Please design the cross member that holds up the load deck of a small field carrier. Three are used in each vehicle, 75 a year.

It spans between two side rails, whose inner faces are 1,080 mm apart. The rails reach from 695 to 765 mm above ground, and the deck sheet rests at 765. Battery cables pass at up to 710 mm.

The worst-placed one stands free in the middle. It takes half of a 5,900 N payload, spread over the central 800 mm, and bumps can double that. The other two also stand on 2 mm cross walls under their centre lines, cut to suit your height. Diagonal struts butt against their sides near the middle, between 734 and 759 mm above ground.

It is welded in and powder coated with the hull, and lives in damp and dust.

Half the payload is 2,950 N. Spread over the middle 800 mm of a 1,080 mm span, it bends the member with 1,475 N x 340 mm = 0.50 kNm.

A square tube, 40 x 40 x 2 in S355, fits between deck and cables: its underside is at 725 mm. It also gives the struts a full side face to butt against. It is sawn to 1,080 mm, with square ends.

Welded in, the tube is closed, so it needs a vent for coating. A 6 mm hole goes through the underside at mid-length. It sits 10 mm off the centre line, because a cross wall would cover it there. The hole is at the place of highest bending: with it and the rounded corners, the section sees about 160 MPa. Doubled by a bump, that is 320 MPa, still below the 355 MPa yield.

The part in CadQuery (millimetres):

```python
"""Deck bearer, drawn about its own middle, which lies 745 mm above ground; y runs along it and z points up."""

import cadquery as cq

SKIN = 2
VENT_D = 6
HALF_W = 590
RAIL_W = 50
RAIL_Y = HALF_W - RAIL_W
BEARER = 40


def tube(length, w, h, wall):
    """Cold-formed hollow section, EN 10219."""
    bore = (
        cq.Workplane("XY")
        .box(w - 2 * wall, length, h - 2 * wall)
        .edges("|Y")
        .fillet(wall)
    )
    return cq.Workplane("XY").box(w, length, h).edges("|Y").fillet(2 * wall).cut(bore)


vent = (
    cq.Workplane("XY", origin=(BEARER / 4, 0, -BEARER / 2))
    .circle(VENT_D / 2)
    .extrude(2 * SKIN, both=True)
)
bearer = tube(2 * RAIL_Y, BEARER, BEARER, SKIN).cut(vent)

result = bearer
```
